- Top plate of a keyboard drawer under a folding screen; hands lean on it with 100 N.
- Datum: x from mid-plane, y back from the front of the rack ears, z up from their lower edge, drawer shut.
- Tray: 404.4 wide inside, floor at z 2.0, inner bends of 1.2 radius. Front lip at y 2.7, threads at x 0 and ±167.5, z 6.8. Floor screws come up at x ±100, y 366.
- Keys: x ±170.5, y 132.5 to 244.5, but from y 126 right of x 55.6; tops at z 16.4. Their base stands on the tray's standoffs: top z 12.8, x ±174, y 123 to 247.5.
- Touchpad frame: 80.6 x 70.6 at (-47.5, 65.5).
- Eight port keys, 11 x 4.5, pitch 16, about (-24.5, 336), two lamps behind each; digits at (-160, 327); three lamps at y 270.
- Closed screen: face at z 17.3. Its rear tongue, x ±131, swings down to z 13.2 at y 373. Beside the tongue, from x 132.5 to 189.5, the screen ends at y 351.
- Hinges, x 155 to 189.5, front y 362.5 and top z 41, the corner between these rounded to 11.5 radius, to be hidden from the front.
- 3,000 a year.

The surface must lie below the key tops and the closed screen, so it sits at z 14.3, with 3 mm to the screen's face. It is one piece of 1.21 mm steel, laser cut, bent and powder coated.

Leaning hands are carried by the edges and by the keyboard's base, 0.3 mm under the sheet. The edges alone won't do: held only at its front, the sheet would sag at the key window by about 0.168 x 100 N x (123 mm)² / 34,000 N mm = 7.5 mm. The base must therefore stand firmly on the tray. The sides hang down and stand in the tray's bends, with 0.4 mm to each wall. The front lip lies on the tray's lip with three countersunk M3 screws, one of them in the middle of the span.

At the rear, the screen's tongue swings lower than the deck's surface. The middle therefore steps down at y 359 to a foot on the tray's floor, which takes two clinch nuts for the screws from below. In front of each hinge the sheet turns up instead, rises to z 31, then slants back to z 42.

Windows clear the keys by 0.5 mm and the touchpad's frame by 0.4 mm all round.

The part in CadQuery (millimetres):

```python
"""Deck."""

import cadquery as cq

Z = cq.Vector(0, 0, 1)
SIDES = (1, -1)

T = 1.21
T_CHANNEL = 1.52
T_STOP = 12.7
RADIUS = 1.2
BEND = T + RADIUS
CLINCH_HOLE = 4.2
GAP = 0.2
HALF = 224
BOTTOM = 0.8
TOP = 42.8
SLIDE_W = 12.7
SPACER = 6.35
WALL_X = HALF - T_CHANNEL - SPACER - SLIDE_W
FRONT = 1.5
FLOOR = BOTTOM + T
DECK_X, DECK_Z, DECK_REAR = WALL_X - T - 2 * GAP, 14.3, 359
DECK_SCREWS = [(x, 6.8) for x in (-167.5, 0, 167.5)]
FOOT_SCREWS = [(s * 100, DECK_REAR + 7) for s in SIDES]
KEYS_X = 170.5
KEYS_Y = 132.5
ARROWS_X = 55.6
ARROWS_Y = 126
KEYS_REAR = 244.5
TOUCH_AT = (-47.5, 65.5)
TOUCH_W = 80.6
TOUCH_L = 70.6
DISPLAY_AT = (-160, 327)
DISPLAY = (14, 11)
PORT_KEY, PORT_KEY_PITCH, PORT_KEYS_AT = (11, 4.5), 16, (-24.5, 336)
PORT_KEYS = [(PORT_KEYS_AT[0] + (i - 3.5) * PORT_KEY_PITCH, PORT_KEYS_AT[1]) for i in range(8)]
PORT_LAMPS = [(x + s * 4, y + 9) for x, y in PORT_KEYS for s in (-1, 1)]
LOCK_LAMPS, LAMP_HOLE = [(112.5 + 15 * i, 270) for i in range(3)], 3.4
AXIS_Y = 373
POST_X = WALL_X - T - T_STOP
COWL_X = 132.5
COWL_Y = 357
TONGUE_X = 131


def fold(along, span, skin):
    """Bent sheet over a span of one axis. The metal lies left of the skin, a line in the other two coordinates."""
    corners = [cq.Vector(*p) for p in skin]
    left = [Z.cross(b - a).normalized() for a, b in zip(corners, corners[1:])]
    mitres = [left[0], *[(m + n) * (1 / (1 + m.dot(n))) for m, n in zip(left, left[1:])], left[-1]]
    back = [p + m * T for p, m in zip(corners, mitres)]
    length = span[1] - span[0]
    if along == "x":
        start = cq.Workplane("YZ", origin=(span[0], 0, 0))
    else:
        start = cq.Workplane("XZ", origin=(0, span[1], 0))
    sheet = start.polyline([(p.x, p.y) for p in corners + back[::-1]]).close().extrude(length)
    for m, n, outer, inner in zip(left, left[1:], corners[1:], back[1:]):
        if m.cross(n).z < 0:
            outer, inner = inner, outer
        for corner, radius in ((outer, RADIUS + T), (inner, RADIUS)):
            middle = start.plane.toWorldCoords((corner.x, corner.y, length / 2))
            sheet = sheet.edges(cq.selectors.NearestToPointSelector(middle.toTuple())).fillet(radius)
    return sheet


def windows(size, r, points):
    """Rounded rectangles at points of the deck, as deep as its sheet."""
    return (
        cq.Workplane("XY", origin=(0, 0, DECK_Z - T))
        .pushPoints(points)
        .rect(*size)
        .extrude(T)
        .edges("|Z")
        .fillet(r)
    )


foot = FLOOR + 0.35  # its sides stand in the tray's bends
deck = fold(
    "y",
    (FRONT + BEND + 1, COWL_Y - BEND - 2),
    [(DECK_X, foot), (DECK_X, DECK_Z), (-DECK_X, DECK_Z), (-DECK_X, foot)],
)
deck = deck.union(
    fold("x", (BEND - DECK_X, DECK_X - BEND), [(COWL_Y - BEND - 2, DECK_Z), (FRONT, DECK_Z), (FRONT, BOTTOM)])
)
deck = deck.union(
    cq.Workplane("XY", origin=(0, FRONT, BOTTOM))
    .box(2 * DECK_X, T, DECK_Z - BEND - 1.5 - BOTTOM, centered=(True, False, False))
)
deck = deck.union(
    fold(
        "x",
        (3 - TONGUE_X, TONGUE_X - 3),
        [(DECK_REAR + 13, FLOOR + T), (DECK_REAR, FLOOR + T), (DECK_REAR, DECK_Z), (KEYS_REAR, DECK_Z)],
    )
)
for s in SIDES:  # the fronts of the hinge covers
    deck = deck.union(
        fold(
            "x",
            sorted((s * COWL_X, s * POST_X)),
            [(AXIS_Y - 6.5, TOP - 0.8), (COWL_Y, 31), (COWL_Y, DECK_Z), (KEYS_REAR, DECK_Z)],
        )
    )

left, right, rear = -KEYS_X - 0.5, KEYS_X + 0.5, KEYS_REAR + 0.5
keys = (
    cq.Workplane("XY", origin=(0, 0, DECK_Z - T))
    .polyline([
        (left, rear), (left, KEYS_Y - 0.5), (ARROWS_X - 0.5, KEYS_Y - 0.5), (ARROWS_X - 0.5, ARROWS_Y - 0.5),
        (right, ARROWS_Y - 0.5), (right, rear),
    ])
    .close()
    .extrude(T)
    .edges("|Z")
    .fillet(1)
)
deck = (
    deck.cut(keys)
    .cut(windows((TOUCH_W + 0.8, TOUCH_L + 0.8), 2.9, [TOUCH_AT]))
    .cut(windows((PORT_KEY[0] + 0.8, PORT_KEY[1] + 0.8), 1.4, PORT_KEYS))
    .cut(windows(DISPLAY, 1, [DISPLAY_AT]))
)

deck = (
    deck.copyWorkplane(cq.Workplane("XY", origin=(0, 0, DECK_Z)))
    .pushPoints(LOCK_LAMPS + PORT_LAMPS)
    .hole(LAMP_HOLE, 2)
)
# Seats for small-head flush screws of thread 3
deck = (
    deck.copyWorkplane(cq.Workplane("XZ", origin=(0, FRONT, 0)))
    .pushPoints(DECK_SCREWS)
    .cskHole(3 + 0.4, 3 + 2, 90, 3)
)
deck = (
    deck.copyWorkplane(cq.Workplane("XY", origin=(0, 0, FLOOR + T)))
    .pushPoints(FOOT_SCREWS)
    .hole(CLINCH_HOLE, 3)
)

result = deck
```
